- Passes the level from one rod to the next at a robot's elbow, and itself never tilts. Datum: the elbow pivot, in the link's middle plane.
- Elbow: a 15 mm pin in two ball bearings, each 28 mm outside and 7 wide, side by side.
- Rear rod's pin: 52.0 mm behind, 77.1 up, pointing left. Front rod's pin: 43.1 ahead, 92.4 up, pointing right. Both have 10 mm shanks, 10 long, pressed in.
- The front rod runs 7 mm to the right of the middle plane, the rear rod 19 mm to the left.
- A 12.8 mm cross pin on the forearm passes through the link's plane. It circles the elbow at 44 mm, from 4° below straight back to 11° past upright.
- Loads: 80 N in the rear rod, 135 N in the front. 300 a year.

A straight-sided triangle between the three pivots would block the cross pin, which sweeps right through the middle. So the link is a ring of 56.5 mm radius that runs through all three pivots and is left open at the lower rear, where the pin crosses it.

It is milled from 6061-T6, 12 mm thick and 17 mm wide, which leaves 1 mm to the front rod. With 80 N in the rear rod, the elbow's bearings take about 125 N, on a lever of 67 mm to the front of the ring: 8.4 N·m, or about 15 MPa of bending in its plane with the shallow grooves taken off.

The hub is 14 mm wide, to hold both bearings over their full width. Its bore is 0.02 mm under 28, so they stay put by press fit. Each pin's hole is 10.5 mm deep and bored from its own rod's side. The outer edges are chamfered 0.6 mm because hands will meet them.

CAD program (CadQuery, mm):

```python
"""C-link."""

from math import cos, dist, radians, sin
import cadquery as cq

LEAD = 0.4  # lead-in of bores, spigots and shaft ends
EDGE = 0.6  # chamfer round the flat links


def polar(radius, angle, centre=(0, 0)):
    return centre[0] + radius * cos(radians(angle)), centre[1] + radius * sin(radians(angle))


REAR_L, REAR_ANGLE = 93, 56
FRONT_L, FRONT_ANGLE = 102, 115
BEARINGS = {"6900": (10, 22, 6, 13.8), "6902": (15, 28, 7, 19.2), "6903": (17, 30, 7, 21.2), "6805": (25, 37, 7, 28.8)}
SMALL_PIN = BEARINGS["6900"][0]
_, MAIN_SEAT, MAIN_W, _ = BEARINGS["6902"]
SEAT_PRESS = 0.02  # an outer ring that nothing else holds is pressed in: N7
C_R, C_W, C_T, C_HUB_R, C_HUB_T, C_BOSS_R, C_GROOVE = 56.5, 17, 12, 21, 2 * MAIN_W, 14, (7, 2)
C_PINS = (polar(FRONT_L, FRONT_ANGLE), polar(REAR_L, REAR_ANGLE))
C_GROOVES = ((38, 122), (160, 246))  # degrees on the ring
ROD_BLEND = 6
STUB_SHANK = 10
STUB_HOLE = STUB_SHANK + 0.5


def seat(part, plane, point, y, d, depth, lead=LEAD):
    """A bore with its lead-in."""
    start = cq.Workplane(plane, origin=(point[0], y, point[1]))
    return part.copyWorkplane(start).pushPoints([(0, 0)]).cskHole(d, d + 2 * lead, 90, depth)


def arc_band(workplane, centre, radius, start, end, width):
    """A closed band along an arc, with round ends."""
    outer, inner, middle = radius + width / 2, radius - width / 2, (start + end) / 2
    return (
        workplane.moveTo(*polar(outer, start, centre))
        .threePointArc(polar(outer, middle, centre), polar(outer, end, centre))
        .threePointArc(polar(width / 2, end + 90, polar(radius, end, centre)), polar(inner, end, centre))
        .threePointArc(polar(inner, middle, centre), polar(inner, start, centre))
        .threePointArc(polar(width / 2, start - 90, polar(radius, start, centre)), polar(outer, start, centre))
        .close()
    )


centre, (width, depth) = (0, C_R), C_GROOVE

# the hollow corners lie where the hub and the bosses meet the rims of the ring
outline = (
    cq.Sketch()
    .face(arc_band(cq.Workplane("XY"), centre, C_R, 22, 270, C_W).val())
    .circle(C_HUB_R)
    .push(C_PINS)
    .circle(C_BOSS_R)
    .reset()
    .clean()
    .vertices()
    .filter(lambda v: abs(abs(dist(v.toTuple()[:2], centre) - C_R) - C_W / 2) < 1e-3)
    .fillet(ROD_BLEND)
    .reset()
)

link = (
    cq.Workplane("XZ", origin=(0, C_T / 2, 0))
    .placeSketch(outline)
    .extrude(C_T)
    .faces("|Y")
    .edges()
    .chamfer(EDGE)
)
link = link.union(cq.Workplane("XZ", origin=(0, C_HUB_T / 2, 0)).circle(C_HUB_R - 3).extrude(C_HUB_T))

for y in (C_T / 2, depth - C_T / 2):
    for start, end in C_GROOVES:
        link = link.cut(arc_band(cq.Workplane("XZ", origin=(0, y, 0)), centre, C_R, start, end, width).extrude(depth))

link = seat(link, "XZ", (0, 0), -C_HUB_T / 2, MAIN_SEAT - SEAT_PRESS, C_HUB_T)
link = seat(link, "ZX", C_PINS[0], C_T / 2, SMALL_PIN, STUB_HOLE)
link = seat(link, "XZ", C_PINS[1], -C_T / 2, SMALL_PIN, STUB_HOLE)

result = link
```
